At the end of a robot arm this part carries the tool, on a face to ISO 9409-1-50-4-M6 that stands 31 mm ahead of the last gear's output face, which is the datum. The output face is 62 mm across, with eight M4 threads on a 46 mm circle, and in its middle a fast-turning shaft 26 mm across stands 1 mm proud; round it the gear's fixed housing, 74 mm across, ends 1 mm behind the output face; a cable tube 14.98 mm across must be held on the axis. Up to 107 N m pass through it, a cover leaves 92 mm across, but only 63.4 mm over the last 6 mm before the tool face, and the yearly need is 100.

Both ends are round and share one axis, so I turn the flange from 6061 in a single piece and drill it.

The difficulty is that the gear's screws and the tool's screws lie on nearly the same circle. The eight M4 screws are therefore sunk from the tool face in pockets 26.5 mm deep, with 4.5 mm of metal under their heads, and turned 22.5° so that the four M6 threads and the 6 mm pin hole fall midway between them. At 5 kN each they hold 8 x 5 kN x 0.15 x 0.023 m = 138 N m by friction.

A rim 0.7 mm deep centres the flange on the gear, 0.3 mm clear of the fixed housing, and a relief 29 mm across and 1.5 mm deep clears the turning shaft. The standard's 31.5 mm recess runs on down to the web, which saves weight and gives access to the cable tube, glued into its 15.03 mm bore. The body is 68 mm across, and the last 6 mm are the standard's 63.

The part in build123d (millimetres):

```python
"""Tool flange. z points toward the tool; the gear's output face, the brief's datum, lies at z = 61."""

from collections import namedtuple
from types import SimpleNamespace as Sizes
from build123d import *

WRIST_OFFSET = 116
FLANGE_OFFSET = 92
RATIO = 100
NARROW = Sizes(outside=80, bore=69.5, m=4, screw=10, edge=5, tube=69.85, wall=4.76)
SLIP = 0.04
GLUE_GAP = 0.05
PILOT = 0.7
BEARING_WALL, BEARING = 9, Sizes(bore=20, seat=20.01, ring=23.8, outside=32, width=7, race=29.5, ball=3.5)  # 6804
TIGHT = 0.02
SHAFT_SHOULDER = 8.6
TUBE_BEARING = Sizes(bore=15, seat=14.98, ring=17, outside=21, width=4, race=19.6, ball=1.6)  # 6702: in the rotor's hub, it centres the cable tube
SPACER = 4.3
STAR_T = 2
BRAKE_PLATE_T = 1.21
STAR_TIP = 28.5
SKIRT_WALL = 5
SEAT_FLANGE = 11
FLARE = 6
BOOT = 1.5
BOOT_PLAY = 0.5
FRONT_BEARING = Sizes(bore=40, seat=40.01, ring=45.5, outside=52, width=7, race=49, ball=3)  # 6808: it takes the wave generator's thrust
SHIELD = Sizes(t=4, lip=1.5, boss=58, clear=1)  # it carries that bearing, and keeps the grease from the motor
WAVE_HUB = Sizes(bore=26, d=44, pilot=5, pcd=33, m=3, recess=54)
SPLINE_RIM = 2.5


def joint_sizes(**given):
    """A joint's own frame: z along its axis toward the output, x along its side socket, 0 where the two cross."""
    j = Sizes(**{"ratio": RATIO, "shell": given["size"], "cup": None, **given})  # shell: the size of its cap, brake springs and covers
    gear, motor, cup = j.gear, j.motor, j.cup
    j.coil = (motor.length - motor.stack) / 2
    if cup:
        j.spline = j.seat + cup.width
        j.boss = j.spline + cup.length
        j.cup_room = j.rollers.outside + 4
        j.mouth, j.gear_end, j.grip = j.cup_room + 5, j.seat - SHIELD.clear - SHIELD.t, cup.width + gear.grip
        j.wave = j.seat - SHIELD.clear - SHIELD.lip
        j.input = j.wave + WAVE_HUB.pilot
        j.stack = j.wave - FRONT_BEARING.width - 3.5 - motor.stack
        waist = cup.d + 2 * SPLINE_RIM
        j.flare = [(j.barrel, j.neck - FLARE), (waist, j.neck), *([(waist, j.rim - FLARE), (gear.d, j.rim)] if waist < gear.d else [])]
    else:
        j.out, j.front, j.neck = j.seat + gear.proud, j.seat, j.seat - SEAT_FLANGE
        j.mouth, j.gear_end, j.grip = gear.body, j.seat - gear.depth - 1, gear.flange
        j.input = j.out + 1 - gear.length
        j.stack = j.gear_end - 1 - j.coil - motor.stack
        j.flare = [(j.barrel, j.neck - FLARE), (gear.d, j.neck)]
    j.wall = j.stack - j.coil - 4
    j.rear = j.wall - BEARING_WALL
    j.band = j.barrel - 1
    j.skirt = j.band - 2 * SKIRT_WALL
    j.lead_r = max((motor.d + motor.gap) / 4, STAR_TIP + 3.5)
    j.spring_height = round(SHAFT_SHOULDER + BEARING_WALL - BEARING.width - SPACER - STAR_T - BRAKE_PLATE_T - j.shim - (j.springs - 1) * j.spring.t, 2)
    j.lap = Sizes(d=gear.d + 2 * (BOOT + BOOT_PLAY), low=j.socket.outside / 2 + BOOT + 2 * BOOT_PLAY, high=j.boot + BOOT_PLAY)  # the next link's skirt
    return j


LIGHT_SPRING = Sizes(kind="for ball bearings", d=36.6, t=0.5, free=1.3, newtons=108)
J20 = joint_sizes(
    size=20, seat=42, barrel=86, back=54, socket=NARROW, floor=44, reach=55.5, saddle=44, web=4.5, dish=55, next=WRIST_OFFSET,
    rated=52, peak=107, speed=180, spring=LIGHT_SPRING, springs=2, shim=1.8, boot=57.5, lead=1.6,
    cover=Sizes(d=109, front=59.5, lip=None, branch=95, reach=56, blend=4, screw=18, rib=18),
    gear=Sizes(d=95, flange=8, pcd=84, m=3, screw=14, body=74, depth=25.5, proud=19, length=51.5, bore=21, shaft=26,
               face=62, face_pcd=46, face_n=8, face_m=4, face_screw=10, nose=34, nose_pcd=27.5, nose_m=3, grams=(938, 276, 120)),
    motor=Sizes(d=70, stack=10, length=20, gap=51, bore=40, rim=2, slots=18, torque=0.75, grams=(89, 103, 72)))
ISO_FACE, ISO_PCD, ISO_RECESS, ISO_PIN, ISO_STEP = 63, 50, 31.5, 6, 6  # ISO 9409-1-50-4-M6
TOOL_FLANGE_D = 68
PITCH = {2.5: 0.45, 3: 0.5, 4: 0.7, 5: 0.8, 6: 1, 8: 1.25, 10: 1.5, 12: 1.75, 16: 1, 18: 1, 20: 1.5, 50: 1, 70: 1, 82: 1, 102: 1}  # fine from M16
CLEAR = {2.5: 2.9, 3: 3.4, 4: 4.5, 5: 5.5, 6: 6.6, 8: 9, 10: 11}
HEAD = {2.5: 4.5, 3: 5.5, 4: 7, 5: 8.5, 6: 10, 8: 13, 10: 16}
DOWN = (Align.CENTER, Align.CENTER, Align.MAX)
FLIP = Rot(180, 0, 0)
Holes = namedtuple("Holes", "spots d depth kind recess", defaults=("plain", None))


def tapped(spots, m, depth):
    return Holes(spots, m, depth, "tapped")


def counterbored(spots, m, depth, grip):
    return Holes(spots, CLEAR[m], depth, "counterbored", (HEAD[m] + 0.7, depth - grip))


def dowelled(spots, d, depth):
    return Holes(spots, d - TIGHT, depth, "reamed")


def drill(*patterns):
    """Cuts hole patterns into the part that is being built. A tap drill runs two pitches past its thread."""
    for holes in patterns:
        with Locations(*[spot * Pos(0, 0, 0.5) for spot in holes.spots]):
            Cylinder(holes.d / 2, holes.depth + 0.5, align=DOWN, mode=Mode.SUBTRACT)
            if holes.kind == "tapped":
                Cylinder((holes.d - PITCH[holes.d]) / 2, holes.depth + 0.5 + 2 * PITCH[holes.d], align=DOWN, mode=Mode.SUBTRACT)
            elif holes.kind == "pointed":
                with Locations((0, 0, -holes.depth - 0.5)):
                    Cone(0, holes.d / 2, 0.3 * holes.d, align=DOWN, mode=Mode.SUBTRACT)
            elif holes.kind == "countersunk":
                Cone(1, holes.recess / 2 + 0.5, holes.recess / 2 - 0.5, align=DOWN, mode=Mode.SUBTRACT)
            elif holes.kind == "counterbored":
                Cylinder(holes.recess[0] / 2, holes.recess[1] + 0.5, align=DOWN, mode=Mode.SUBTRACT)


def on_circle(pcd, count, z, start=0, down=False):
    return [Rot(0, 0, start + k * 360 / count) * Pos(pcd / 2, 0, z) * (FLIP if down else Pos()) for k in range(count)]


def profile(*corners):
    """The (r, z) outline of a turned section, from corners (diameter, z) or (diameter, z, chamfer)."""
    points, out = [Vector(c[0] / 2, c[1]) for c in corners], []
    for k, corner in enumerate(corners):
        if len(corner) == 2:
            out.append(points[k])
        else:
            out += [points[k] + (points[n % len(points)] - points[k]).normalized() * corner[2] for n in (k - 1, k + 1)]
    return [(round(p.X, 4), round(p.Y, 4)) for p in out]


def outline(corners, plane=Plane.XY):
    """A sketch from corners (x, y) or (x, y, radius)."""
    with BuildSketch(plane) as shape:
        turn = sum(a[0] * b[1] - b[0] * a[1] for a, b in zip(corners, [*corners[1:], corners[0]]))
        Polygon(*[c[:2] for c in (corners if turn > 0 else corners[::-1])], align=None)
        for x, y, radius in (c for c in corners if len(c) == 3):
            fillet(shape.vertices().sort_by_distance((x, y, 0))[0], radius)
    return shape.sketch


def turn(section):
    """Revolves an (r, z) section about z; its seam lies at -x, away from side sockets."""
    revolve(outline(section, Plane((0, 0, 0), (-1, 0, 0), (0, 1, 0))), Axis.Z)


def face_spots(j, z, down=False):
    return on_circle(j.gear.face_pcd, j.gear.face_n, z, 180 / j.gear.face_n, down)


def output_side(j, z, way=1):
    """Corners of a face that seats on a reducer's output: pilot, relief for the input shaft's nose, and the cable tube's seat."""
    return [(TUBE_BEARING.seat + GLUE_GAP, z + way * 1.5), (j.gear.shaft + 3, z + way * 1.5), (j.gear.shaft + 3, z),
            (j.gear.face + SLIP, z), (j.gear.face + SLIP, z - way * PILOT)]


def iso_spots(z):
    return on_circle(ISO_PCD, 4, z, 45)


TOOL_FLANGE = profile(*output_side(J20, J20.out), (TOOL_FLANGE_D, J20.out - PILOT), (TOOL_FLANGE_D, FLANGE_OFFSET - ISO_STEP, 0.5), (ISO_FACE, FLANGE_OFFSET - ISO_STEP),
                      (ISO_FACE, FLANGE_OFFSET, 0.5), (ISO_RECESS, FLANGE_OFFSET, 0.5), (ISO_RECESS, J20.out + J20.web), (TUBE_BEARING.seat + GLUE_GAP, J20.out + J20.web))
TOOL_FLANGE_HOLES = (counterbored(face_spots(J20, FLANGE_OFFSET), J20.gear.face_m, FLANGE_OFFSET - J20.out, J20.web),
                     tapped(iso_spots(FLANGE_OFFSET), 6, 10), dowelled(on_circle(ISO_PCD, 1, FLANGE_OFFSET), ISO_PIN, 8))
section = TOOL_FLANGE
holes = TOOL_FLANGE_HOLES
grooves = ()

with BuildPart() as piece:
    turn(section)
    for d, z0, z1 in grooves:
        revolve(outline(profile((d, z0), (d + 80, z0), (d + 80, z1), (d, z1)), Plane.XZ), Axis.Z, mode=Mode.SUBTRACT)
    drill(*holes)

result = piece.part
```
